- Foot of a table-top robot arm. It carries the first joint and takes in the supply. Heights are from the table.
- Table: four M6 bolts on a 114 mm circle, at 45° to the supply socket, tightened from above.
- Joint unit: enters from the top. Its turning plane is at 112 mm. It seats on 81 mm diameter from 1.6 to 10.4 mm below that plane, then on 80 mm down to 14 mm below. Its 83.4 mm collar stops on the step 1.6 mm below the plane. Eight radial M4 screws lie 6.4 mm below the plane, under a silicone band 12 mm wide and 1 mm thick that lies round the outside. A 2 mm key clocks it, 90° anticlockwise from the supply socket as seen from above. Its 79 mm body and board reach 49 mm below the plane, with plugs beneath.
- The 90 mm column turns just above.
- Supply socket: M20 × 1.5, at the back, 22 mm up.
- Floor: a removable cover carries a 50 × 46 mm board and a resistor.
- Two M4 earth screws inside.
- Load: 90 N m of tilting at peak. IP54.
- 1,000 a year.

The foot must be wide for the bolts and narrow for the joint, and hollow all the way. Milled from solid, it would start as a 150 mm billet of 5.3 kg, for the socket's pad stands out past the 140 mm foot, mostly turned to chips. I cast it in A356 by gravity die, foot upward round a sand core, and turn both ends.

The outside flares from 90 mm at the neck to 140 mm at the table. The bolts stand inside that flare, in 13 mm pockets whose floors lie 10 mm up. Two bolts share the tilting: 90 N m over 81 mm between bolt rows is 1.1 kN, or 560 N each.

The seat narrows behind a 30° cone, so the unit's O-ring passes the keyway and screw holes without touching them. Underneath, a 2 mm recess takes the cover flush, with an O-ring groove at its rim and recesses round each bolt and screw. The cover's four bosses stand clear of the joint's body. A flat pad at the back seats the socket.

CAD program (build123d, mm):

```python
"""Base."""

import functools
import math
from types import SimpleNamespace
from build123d import *

SHOULDER_HEIGHT = 215.8
UPPER_ARM = 280
FOREARM = 260
WRIST_OFFSET = 120.6  # J5 beside J1
WRIST_LINK = 98.3
BASE_HEIGHT = 112  # turning plane of J1
SHOULDER_OFFSET = 63  # turning planes of J2 and J3 beside J1
TUBE_PLANE = SHOULDER_OFFSET - (WRIST_OFFSET - WRIST_LINK)  # middle of a link tube, from those planes
SEAM = 0.4  # each shell ends so far from its turning plane
SWING = 16.5  # J2's axis, to the right of -y
LEAN = 13  # upper arm, back from upright
DROOP = 23  # forearm, below level
WRIST_RISE = 9  # J5's axis, above level
WRIST_ROLL = -5  # J6's axis, out of the arm's plane
TOOL_TURN = -19  # tool socket, from J4's axis
WALL = 3  # cast walls
BARREL_R = 45
FOOT_R = 70
FOOT_RIM = 8
BELL = [(66, 24), (57, 43), (48.5, 62)]  # radius and height of the base's flare
NECK_Z = 88
SHOULDER_Z = SHOULDER_HEIGHT - BASE_HEIGHT
BAND_W = 12
BAND_T = 1
SQUARE = Rot(0, 90, 0)
STATOR, OUTPUT = {}, {}
STATOR[1] = Pos(0, 0, BASE_HEIGHT)
OUTPUT[1] = STATOR[1] * Rot(0, 0, SWING - 90)
STATOR[2] = OUTPUT[1] * Pos(SHOULDER_OFFSET, 0, SHOULDER_Z) * SQUARE
OUTPUT[2] = STATOR[2] * Rot(0, 0, 180 - LEAN)
STATOR[3] = OUTPUT[2] * Pos(UPPER_ARM, 0, 0) * Rot(0, 180, 0)
OUTPUT[3] = STATOR[3] * Rot(0, 0, 90 - LEAN - DROOP)
STATOR[4] = OUTPUT[3] * Pos(FOREARM, 0, TUBE_PLANE) * Rot(0, 180, 0)
OUTPUT[4] = STATOR[4] * Rot(0, 0, 180 - DROOP - WRIST_RISE)
STATOR[5] = OUTPUT[4] * Pos(0, 0, WRIST_LINK) * SQUARE
OUTPUT[5] = STATOR[5] * Rot(0, 0, 90 + WRIST_ROLL)
STATOR[6] = OUTPUT[5] * Pos(0, 0, WRIST_LINK) * SQUARE
OUTPUT[6] = STATOR[6] * Rot(0, 0, 90 - TOOL_TURN)
FLIP = Rot(180, 0, 0)
PITCH = {2.5: 0.45, 3: 0.5, 4: 0.7, 5: 0.8, 6: 1}
CLEAR = {2.5: 2.9, 3: 3.4, 4: 4.5, 5: 5.5, 6: 6.6}
SINK = {3: 6.72, 4: 8.96}  # heads of ISO 10642
SUNK = 0.3
FACE_CORD = SimpleNamespace(d=1.5, width=2, depth=1.15)  # O-rings under a cover
COVER_SEAL_R = 65
BOLT_SEAL_R, SCREW_SEAL_R = 4, 2  # bore radii of the O-rings round each bolt and cover screw
FLUTE_LINE = ((70, 9), (51, 56))
FLUTE_R = 150
BOLT_R = 57
POCKET_D = 13
POCKET_FLOOR = 10
POCKET_LIP = (2, 28)  # a second plunge, so far outward and down to this height, blunts the lip
BASE_INSIDE = [(63.6, 0), (63.3, 15), (45.5, 58), (42.5, 72), (41.4, 88), (41.1, 97), (39.3, 99)]
INLET_Y, INLET_Z, INLET_PAD = 71, 22, 28  # pad of the supply socket
INLET_THREAD = 20
EARTH = SimpleNamespace(r=50, angles=(115, 65), z=30, boss=10, spot=13, lug=0.8)  # two bare bosses for ring terminals
COVER_R, COVER_PLAY, COVER_T, COVER_SCREW_R = 68, 0.3, 2, 46  # the screws' bosses stand clear of the J1 cartridge
INLET = Pos(0, INLET_Y, INLET_Z) * Rot(-90, 0, 0)
SEAT = 14  # a shell grips a cartridge so far from the turning plane
COLLAR = 1.2  # width and height of the collar that a shell stops on
ROW = SEAM + BAND_W / 2  # the rows of radial screws
SEAT_KEY = SimpleNamespace(w=2, length=8, sunk=1.2, angle=180, z=5.9)  # DIN 6885: one clocks each seat
SEAT_STEP = SimpleNamespace(z=10.4, height=0.5, ledge=0.1, angle=30)  # the bore narrows behind a cone, so the joint unit's O-ring passes keyway and holes 0.28 clear
PILOT = 2.5  # centres the gear, on the motor housing and in the output cup
FRONT_WALL = 9.5
BEARING = SimpleNamespace(bore_r=10, r=13.5, width=4, inner_r=11, outer_r=12.5, ball_r=1.1)  # 6704
WAVE_GAP, CLUTCH_GAP = 0.5, 1.2  # the wave washers of the bearings and of the brake, as fitted
SLIP_RING = SimpleNamespace(r=6.25, length=26, stub_r=4, flats=5)
CUSHION = SimpleNamespace(bore_r=4, d=2, depth=1.5)  # an O-ring presses the slip ring home, whatever its length
WHEEL = SimpleNamespace(bore_r=11, hub_r=17, tip_r=21.5, t=1.5, spokes=4, spoke_w=6)
FRICTION_RING = SimpleNamespace(r=15, t=0.8, flat=10.3)
LINING = SimpleNamespace(bore_r=11.5, t=0.8)
PLATE_T = 5
STANDOFF = 14
READ_GAP = 3
TRACK_T = 1.8
CUP_FLOOR = 4


def cartridge_sizes(**given):
    """A cartridge's stack along its axis, worked out from its gear and motor."""
    j = SimpleNamespace(**given)
    j.seal_r = j.seat_r - SEAT_STEP.height
    j.gear_length = j.gear_body + 3.5 + PILOT
    j.output_r = j.pitch_r + 1.2
    j.floor_z = j.nose + j.gear_length
    j.cup_end = j.floor_z + CUP_FLOOR
    j.wall_z = j.nose - FRONT_WALL
    j.stack_z = j.wall_z - 1 - j.end_turns
    j.wheel_z = j.stack_z - j.stack - j.wheel_gap
    j.clutch_z = j.wheel_z + LINING.t + FRICTION_RING.t
    j.clip_z = j.wheel_z - WHEEL.t - LINING.t - FRICTION_RING.t - CLUTCH_GAP
    j.rear_bearing_z = j.wheel_z - 7.5
    j.plate_z = j.rear_bearing_z - BEARING.width
    j.lead_z = j.plate_z + PLATE_T + 1.5
    j.board_z = j.plate_z - STANDOFF
    j.ring_z = j.board_z + READ_GAP
    j.slip_ring_z = j.ring_z + TRACK_T
    j.pocket_z = j.slip_ring_z + SLIP_RING.length + CUSHION.depth
    j.tube_bearing_z = j.pocket_z + 4
    j.seal_z = j.wall_z + BEARING.width + WAVE_GAP + 0.5
    j.seal = SimpleNamespace(bore_r=j.gear_r, r=j.gear_r + 3, width=3)
    return j


LARGE = cartridge_sizes(
    size="Large", shell_r=BARREL_R - BAND_T, seat_r=40.5, body_r=39.5, screw=4, screw_angles=[22.5 + 45 * k for k in range(8)],
    nose=6.5, gear_r=35, gear_body=34, pitch_r=25.4, gear_screw_r=31, count=12, output_screw=5, output_screw_r=20,
    stator_r=35, gap_r=25.5, rotor_bore_r=20, stack=10, end_turns=5, wheel_gap=3, lead_r=30, board_r=38.5, rated=52, peak=90, amps=7.2)
ON_END = (Align.CENTER, Align.CENTER, Align.MIN)
HANGING = (Align.CENTER, Align.CENTER, Align.MAX)


def polar(r, angle, z=0):
    return (r * math.cos(math.radians(angle)), r * math.sin(math.radians(angle)), z)


def spaced(count, first=0):
    return [first + 360 * k / count for k in range(count)]


def axial(r, angles, z):
    """Places on a circle, z along the axis."""
    return [Pos(*polar(r, a, z)) for a in angles]


def radial(r, angles, z):
    """Places round a barrel, z pointing outward."""
    return [Rot(0, 0, a) * Pos(r, 0, z) * SQUARE for a in angles]


def half_section(points):
    """The face to revolve about z, from (radius, z) corners."""
    with BuildSketch(Plane.XZ) as section:
        with BuildLine():
            Polyline(*points, close=True)
        make_face()
    return section.sketch


def ring_section(r0, r1, z0, z1):
    return half_section([(r0, z0), (r1, z0), (r1, z1), (r0, z1)])


def holes(places, d, depth, sink=0, ream=False, through=True):
    """Plain holes that go in against each place's z; sink is the diameter of a countersink."""
    return SimpleNamespace(places=places, d=d, depth=depth, sink=sink, ream=ream, thread=0, beyond=1 * through)


def tapped(places, thread, length, through=False, pitch=None, runout=3):
    pitch = pitch or PITCH[thread]
    return SimpleNamespace(places=places, d=thread - pitch, depth=length + (0 if through else runout * pitch), sink=0, ream=False,
                           thread=thread, pitch=pitch, length=length, through=through, beyond=2 * pitch * through)


def drill(*sets):
    """Cuts sets of holes into the part being built."""
    for hole in sets:
        r = hole.d / 2
        if hole.thread:
            flank = [(hole.thread / 2, 0), (hole.thread / 2, -hole.length)] + [(r, -hole.length), (r, -hole.depth)] * (not hole.through)
        else:
            flank = ([(hole.sink / 2 + 0.1, 0.1), (r, r - hole.sink / 2)] if hole.sink else [(r, 0)]) + [(r, -hole.depth)]
        tool = revolve(Rot(0, 0, 40) * half_section([(0, 0.2), (flank[0][0], 0.2), *flank, (0, -hole.depth)]), Axis.Z, mode=Mode.PRIVATE)
        with Locations(*hole.places):
            add(tool, mode=Mode.SUBTRACT)


@functools.cache
def base_skin():
    top = BASE_HEIGHT - SEAM
    with BuildPart() as skin:
        with BuildSketch(Plane.XZ.rotated((0, 0, 20))):
            with BuildLine():
                flare = [(FOOT_R - 0.3, FOOT_RIM), *BELL, (BARREL_R + 0.2, NECK_Z)]
                Spline(*flare, tangents=[(-0.04, 1), (-0.02, 1)])
                Polyline(flare[-1], (BARREL_R - 0.3, top), (0, top), (0, 0), (FOOT_R, 0), flare[0])
            make_face()
        revolve(axis=Axis.Z)
        # shallow flutes between the bolts; the socket's pad stands in place of the fourth
        (r0, z0), (r1, z1) = FLUTE_LINE
        slope = math.degrees(math.atan2(r1 - r0, z1 - z0))
        with Locations(*[Rot(0, 0, a) * Pos(r0, 0, z0) * Rot(0, slope, 0) * Pos(FLUTE_R, 0, -2) for a in (0, 180, 270)]):
            Cylinder(FLUTE_R, math.hypot(r1 - r0, z1 - z0) + 6, align=ON_END, mode=Mode.SUBTRACT)
        with BuildSketch(Plane.XZ.offset(-INLET_Y)) as pad:
            Trapezoid(INLET_PAD + 2, INLET_Z + INLET_PAD / 2, 88, align=(Align.CENTER, Align.MIN))
            fillet(pad.vertices().group_by(Axis.Y)[-1], INLET_PAD / 2 - 1)
        extrude(amount=INLET_PAD)
    return skin.part


@functools.cache
def base_room():
    with BuildPart() as room:
        top = BASE_HEIGHT - SEAM
        revolve(half_section([(0, 0), *BASE_INSIDE, (LARGE.seat_r - 1.5, top), (0, top)]), Axis.Z)
        with Locations(*axial(BOLT_R, spaced(4, 45), 0)):
            Cone(POCKET_D / 2 + WALL - 0.5, POCKET_D / 2 + WALL + 1, NECK_Z - 15, align=ON_END, mode=Mode.SUBTRACT)
        with Locations(*axial(COVER_SCREW_R, spaced(4, 45), 0)):
            Cone(5, 5.5, NECK_Z, align=ON_END, mode=Mode.SUBTRACT)
        with BuildSketch(Plane.XY.offset(EARTH.z - 1)):
            for angle in EARTH.angles:
                with PolarLocations(EARTH.r + EARTH.boss / 2, 1, angle):
                    SlotCenterToCenter(EARTH.boss, EARTH.boss)
        extrude(amount=NECK_Z / 2, mode=Mode.SUBTRACT)
    return room.part


def seat_profile(j):
    """The bore that takes a cartridge, from the shell's mouth inward."""
    collar, floor, s = j.seat_r + COLLAR + 0.2, SEAM + COLLAR, SEAT_STEP
    cone_end = s.z + (s.height - s.ledge) / math.tan(math.radians(s.angle))
    return [(collar + 0.3, SEAM), (collar, SEAM + 0.3), (collar, floor), (j.seat_r + 0.3, floor), (j.seat_r, floor + 0.3),
            (j.seat_r, s.z), (j.seat_r - s.ledge, s.z), (j.seal_r, cone_end), (j.seal_r, SEAT + 1.5)]


def keyway(j):
    """Where the round end of a shell's keyway lies: its radius, and its depth from the turning plane."""
    return j.seat_r + SEAT_KEY.w - SEAT_KEY.sunk, SEAT_KEY.z + SEAT_KEY.length / 2 + 0.3


def cut_seat(j, mouth):
    """Bores a seat with its keyway along +z of mouth; a large one has the rebate for its band outside."""
    axis, (reach, depth) = Axis.Z.located(mouth), keyway(j)
    revolve(mouth * half_section([(0, SEAM), *seat_profile(j), (0, SEAT + 1.5)]), axis, mode=Mode.SUBTRACT)
    if j is LARGE:
        revolve(mouth * ring_section(j.shell_r, BARREL_R + 2, 0, SEAM + BAND_W), axis, mode=Mode.SUBTRACT)
    with BuildSketch(Plane(mouth)) as slot:
        with PolarLocations(reach - SEAT_KEY.w, 1, SEAT_KEY.angle):
            SlotCenterToCenter(2 * SEAT_KEY.w, SEAT_KEY.w)
    extrude(slot.sketch, depth, dir=Plane(mouth).z_dir, mode=Mode.SUBTRACT)


def face_groove(bore_r, z0, z1):
    """The section of the groove for an O-ring under a cover."""
    middle = bore_r + FACE_CORD.d / 2
    return ring_section(middle - FACE_CORD.width / 2, middle + FACE_CORD.width / 2, z0, z1)


def cut_seal_recesses(places, bore_r):
    """For the O-rings round bolts or screws; they go in against each place's z."""
    with Locations(*places):
        Cylinder(bore_r + FACE_CORD.d, FACE_CORD.depth, align=HANGING, mode=Mode.SUBTRACT)


def seat_holes(j, mouth, angles=None):
    places = [mouth * p for p in radial(j.shell_r, angles or j.screw_angles, ROW)]
    return holes(places, CLEAR[j.screw], 5, sink=SINK[j.screw] + 2 * SUNK)


BASE_MOUTH = STATOR[1] * FLIP
BOLT_SEATS, COVER_SCREW_SEATS = ([p * FLIP for p in axial(r, spaced(4, 45), COVER_T)] for r in (BOLT_R, COVER_SCREW_R))
EARTH_PLACES = [p * FLIP for p in axial(EARTH.r, EARTH.angles, EARTH.z)]
BASE_HOLES = [seat_holes(LARGE, BASE_MOUTH), tapped([p * Pos(0, 0, -FACE_CORD.depth) for p in COVER_SCREW_SEATS], 3, 8), tapped(EARTH_PLACES, 4, 8.5)]
BOLT_PLACES = axial(BOLT_R, spaced(4, 45), POCKET_FLOOR)
LIP_PLACES = axial(BOLT_R + POCKET_LIP[0], spaced(4, 45), POCKET_LIP[1])
INLET_HOLE = tapped([INLET], INLET_THREAD, 17, through=True, pitch=1.5)

with BuildPart() as base:
    add(base_skin())
    add(base_room(), mode=Mode.SUBTRACT)
    cut_seat(LARGE, BASE_MOUTH)
    Cylinder(COVER_R + COVER_PLAY, COVER_T, align=ON_END, mode=Mode.SUBTRACT)
    revolve(face_groove(COVER_SEAL_R, COVER_T, COVER_T + FACE_CORD.depth), Axis.Z, mode=Mode.SUBTRACT)
    with Locations(*BOLT_PLACES, *LIP_PLACES):
        Cylinder(POCKET_D / 2, NECK_Z, align=ON_END, mode=Mode.SUBTRACT)
    cut_seal_recesses(BOLT_SEATS, BOLT_SEAL_R)
    cut_seal_recesses(COVER_SCREW_SEATS, SCREW_SEAL_R)
    with Locations(*EARTH_PLACES):
        Cylinder(EARTH.spot / 2, 2, align=ON_END, mode=Mode.SUBTRACT)
    drill(holes(BOLT_PLACES, CLEAR[6], POCKET_FLOOR), INLET_HOLE, *BASE_HOLES)

result = base.part
```
